Inside each rubber track of a small carrier, rollers hold up the returning upper run. Design the support that carries one pair of rollers above the track beam.

- It stands on top of a beam 40 mm wide, whose corners are rounded to 6 mm, so that the flat is 28 mm wide. Heights are from that flat.
- The roller axle runs crosswise at 127 mm, in a sleeve of 24 mm outside diameter that is welded in.
- The rollers' inner faces are 34 mm either side of the middle.
- The track's guide horns pass between the rollers in two rows, centred 22 mm either side of the middle, with their tips at 172 mm.
- When the machine reverses hard, the track presses on the axle with 1.5 kN downward and 0.4 kN fore and aft.
- Mud and water reach every surface.
- 240 a year.

The loads are small, so the support is a length of 40 x 40 x 2 tube in S355, sawn square. It is as wide as the beam and leaves 14 mm to each roller.

At 151 mm long it ends 12 mm above the sleeve's hole and 21 mm below the horn tips. Left open at the top, it would fill with mud and water, so a bought ribbed plastic plug for 40 x 40 x 2 tube is pressed in after painting. The plug reaches 9 mm in, which keeps it 3 mm clear of the sleeve, and its head, 3 mm thick, ends 18 mm below the horn tips. The 24 mm hole goes through both walls, so the sleeve is welded at two places 40 mm apart and stays square to the track.

The section is weakest at the hole, where about 200 mm² remain: 1,500 N / 200 = 7.5 MPa. The fore-and-aft force bends the foot with 0.4 kN x 127 mm = 51 N m, or about 15 MPa. A thicker wall would add only weight. Sawing and one cross-drilled hole are all the work it needs before welding. The front and rear walls rest on the beam's flat, but the side walls stand over its rounded corners, with a gap of 1.5 mm at their inner faces and 6 mm at their outer ones. The weld must fill that gap along both sides, or water gets in.

CAD program (CadQuery, mm):

```python
"""Roller post."""

import cadquery as cq

FLOOR = 114
ROLLER_Z = 241
SLEEVE_D = 24
BEAM = 40
POST_TOP = 265  # sawn end; a bought ribbed plug closes it after painting
POST_WALL = 2
POST_R = 4


def rounded_bar(width, height, radius, length):
    return (
        cq.Workplane("XY")
        .rect(width, height)
        .extrude(length)
        .edges("|Z")
        .fillet(radius)
    )


def tube(width, height, wall, radius, length):
    bore = rounded_bar(width - 2 * wall, height - 2 * wall, radius - wall, length)
    return rounded_bar(width, height, radius, length).cut(bore)


sleeve_hole = (
    cq.Workplane("XZ")
    .center(0, ROLLER_Z - FLOOR)
    .circle(SLEEVE_D / 2)
    .extrude(BEAM, both=True)
)

post = tube(BEAM, BEAM, POST_WALL, POST_R, POST_TOP - FLOOR).cut(sleeve_hole)

result = post
```
